One end of a dry electronics housing for 4500 m must close against 45 MPa, and 57 MPa in the proof test, while letting in six connectors with M20 × 1.5 threads and 32 mm bodies, a relief valve and a vent plug, both M12 × 1. The titanium tube is 290 mm outside, bored 220 mm for the first 30 mm, with six M8 threads on a 266 mm circle. Inside, an equipment rack hangs from this closure by two M8 screws 40 mm either side of the axis and 66 mm below it, and its foot covers the inner face from 24 to 84 mm below the axis and 65 mm to each side; one is needed a year.

A flat disc is simple to turn but must be thick. Supported at the 220 mm bore, 73 mm of metal sees 1.24 × 45 × (110/73)² = 127 MPa at its middle. Holes can double that locally, to about 250 MPa, and titanium grade 2 yields at 275. The proof test raises these to 160 and about 320 MPa, so the holes' edges must be expected to yield locally, and that test decides. The same metal as the tube also avoids galvanic attack.

Of the 73 mm, 45 form the flange and 28 the spigot, which carries an O-ring groove. The sea pushes the lid home, so six M8 screws are enough.

The connectors sit in two rows above the rack, 60 mm apart, which leaves 28 mm between plugs for fingers. The valve and the vent go beside the rack's foot. Bores run right through for the wires, with threads only at the outer face. The rack's M8 threads are blind, so they open no leak.

CAD program (build123d, mm):

```python
"""Connector lid."""

import math
from build123d import *

def sin(degrees):
    return math.sin(math.radians(degrees))


def cos(degrees):
    return math.cos(math.radians(degrees))


def polar(radius, degrees):
    return radius * cos(degrees), radius * sin(degrees)


def bolt_circle(diameter, count, start=45):
    return [polar(diameter / 2, start + 360 * k / count) for k in range(count)]


PITCH = {4: 0.7, 5: 0.8, 6: 1, 8: 1.25, 10: 1.5, 12: 1.75, 16: 2, 20: 2.5}  # ISO metric coarse
FINE = {12: 1, 20: 1.5, 33: 2}  # ISO metric fine, for ports: a ring under each hexagon seals on the machined face
SENSOR_PORT, PORT, MAIN_PORT = FINE
CLEAR = {4: 4.5, 5: 5.5, 6: 6.6, 8: 9, 10: 11, 12: 13.5, 16: 17.5, 20: 22}  # ISO 273 clearance holes
CAN_D = 290
SPIGOT_L = 28
GROOVE_W = 4.8
GROOVE_DEPTH = 2.7
BOTTLE_SEAT = 220
LID_T = 45
BOTTLE_SCREWS, BOTTLE_PORTS = bolt_circle(266, 6, 0), [(x, y) for y in (5, 65) for x in (-60, 0, 60)]
BOTTLE_VENTS = [(-88, -20), (88, -20)]  # relief valve; plug for the vacuum test, which also vents the bottle before it is opened
RACK_SCREWS = [(-40, -66), (40, -66)]
DOWN = (Align.CENTER, Align.CENTER, Align.MAX)


def top(z):
    return Plane.XY.offset(z)


def under(z):
    return Plane((0, 0, z), x_dir=(1, 0, 0), z_dir=(0, 0, -1))


def outline(points, plane=Plane.XY):
    """A closed sketch. A third number at a corner is its radius, or its chamfer if negative."""
    turning = sum(a[0] * b[1] - b[0] * a[1] for a, b in zip(points, points[1:] + points[:1]))
    with BuildSketch(plane) as sketch:
        with BuildLine():
            Polyline(*[p[:2] for p in (points if turning > 0 else points[::-1])], close=True)
        make_face()
        for u, v, *size in points:
            if size:
                corner = sketch.vertices().sort_by_distance((u, v, 0))[0]
                fillet(corner, size[0]) if size[0] > 0 else chamfer(corner, -size[0])
    return sketch.sketch


def turned(points, mode=Mode.ADD):
    """Revolves (diameter, z) points about z."""
    revolve(outline([(d / 2, *rest) for d, *rest in points], Plane.XZ), Axis.Z, mode=mode)


def drill(d, depth, points=((0, 0),), face=Plane.XY):
    with Locations(face), Locations(*points):
        Cylinder(d / 2, depth, align=DOWN, mode=Mode.SUBTRACT)


def tap(size, depth, points=((0, 0),), face=Plane.XY):
    """Blind threads, drilled three pitches deeper."""
    drill(size, depth, points, face)
    drill(round(size - PITCH[size] + 0.01, 1), depth + 3 * PITCH[size], points, face)


def spigot(seat):
    """The outline of a lid's spigot with its O-ring groove, from the lid's face inward."""
    d, groove = seat - 0.1, seat - 2 * GROOVE_DEPTH
    return [(d, 0), (d, 10), (groove, 10), (groove, 10 + GROOVE_W), (d, 10 + GROOVE_W), (d, SPIGOT_L, -1.5)]


def bottle_lid():
    turned([(0, -LID_T), (CAN_D, -LID_T, -4), (CAN_D, 0), *spigot(BOTTLE_SEAT), (0, SPIGOT_L)])
    drill(CLEAR[8], LID_T, BOTTLE_SCREWS, top(0))


with BuildPart() as lid:
    bottle_lid()
    for size, depth, spots in ((PORT, 22, BOTTLE_PORTS), (SENSOR_PORT, 16, BOTTLE_VENTS)):
        drill(size - FINE[size], LID_T + SPIGOT_L, spots, top(SPIGOT_L))
        drill(size, depth, [(x, -y) for x, y in spots], under(-LID_T))
    tap(8, 18, RACK_SCREWS, top(SPIGOT_L))

result = lid.part
```
